Cover for the last gear of a robot's wrist, just behind the tool flange. It closes the gear's grease room and takes knocks, but carries no tool load. Datum: the wrist's end face on the gear's axis; distances outward, mm.

- Wrist end: 86 round with two flats 72 apart. One of them is a raised panel 38 wide, with the wrist 1.5 lower beside it; the other is plain. M3 threads on a 78 circle, at 90° and 270° from the flats' normal and 48° to each side of these.
- Gear: flange 66 across up to 6, with screw heads up to 9; body 51 across up to 38.
- The tool flange, 58 across, turns with its rear face at 50. Its 32 mm neck starts at 40 and needs a 32 × 52 × 7 lip seal.
- The flange has a 4 mm notch in its rim for setting the axis to zero; the fixed side needs its counterpart. At zero the notch stands on the flats' normal, on the side of the plain flat.
- Spatter close to the torch. 1,500 a year.

Gear, seal and flange are all round, so I turn the cover from 6061-T6 bar. One chucking can cut both the bore that centres on the gear's flange and the seat of the lip seal, which keeps the seal true to the turning neck.

The 66 mm bore is 10 mm deep and so clears the screw heads. Behind it the bore drops to 54 mm round the gear's body, then to 52 mm for the seal. A lip with a 38 mm opening stands in front of the seal and shields it from spatter.

Outside, a 6 mm flange as wide as the wrist takes six screws, and the body tapers to about 62 mm near the tool flange. Liquid gasket under the 6 mm flange seals its joint with the wrist. The cover is 49 mm long, 1 mm short of that flange. Milling adds two flats flush with the wrist's, though 1.5 mm proud of it beside the raised panel, and a 4 mm notch at the front edge for the setting key. The screws would also take the cover half a turn round, which puts the zero 180° out, so it must be fitted with the notch on the side of the plain flat.

The part in CadQuery (millimetres):

```python
"""Wrist cone."""

from math import cos, radians, sin
import cadquery as cq


def polar(r, angle):
    return r * cos(radians(angle)), r * sin(radians(angle))


CLEARANCE = {3: 3.4}
FIT = 0.04  # added to the centring bore's diameter
MASTER_KEY = 4
J6_GEAR_FLANGE = 66
WRIST_HALF = 36
BAND_R = 43
WRIST_FACE = 144
CONE_R, CONE_END, CONE_FLANGE = (35.5, 31), 193, 6
FLANGE_D = 58
CONE_SCREWS = [polar(39, side + a) for side in (90, 270) for a in (-48, 0, 48)]
CONE_L = CONE_END - WRIST_FACE
SEAT_R = (J6_GEAR_FLANGE + FIT) / 2

# (radius, z) lines
outside = [
    (BAND_R - 0.5, 0), (BAND_R, 0.5),
    (BAND_R, CONE_FLANGE - 0.5), (BAND_R - 0.5, CONE_FLANGE),
    (CONE_R[0], CONE_FLANGE), (CONE_R[0], 14),
    (CONE_R[1], CONE_L - 1), (CONE_R[1] - 1, CONE_L),
]
inside = [
    (SEAT_R + 0.3, 0), (SEAT_R, 0.3), (SEAT_R, 10),
    (27.3, 10), (27, 10.3), (27, CONE_L - 8),
    (26.3, CONE_L - 8), (26, CONE_L - 7.7), (26, CONE_L - 1),
    (19.3, CONE_L - 1), (19, CONE_L - 0.7), (19, CONE_L - 0.3), (19.3, CONE_L),
]

cone = (
    cq.Workplane("XZ")
    .polyline(outside + inside[::-1])
    .close()
    .revolve(360, (0, 0), (0, 1))
)

# flats on both sides of the band
cone = cone.intersect(cq.Workplane("XY").box(2 * WRIST_HALF, 100, 200))

# a mastering notch that runs outward along x
notch = (
    cq.Workplane("XY", origin=(0, 0, CONE_L))
    .center(FLANGE_D / 2 + 0.5 + 10, 0)
    .slot2D(20 + MASTER_KEY, MASTER_KEY)
    .extrude(-4)
)
cone = cone.cut(notch)

# cone screws
holes = (
    cq.Workplane("XY")
    .pushPoints(CONE_SCREWS)
    .circle(CLEARANCE[3] / 2)
    .extrude(CONE_FLANGE)
)
cone = cone.cut(holes)

result = cone
```
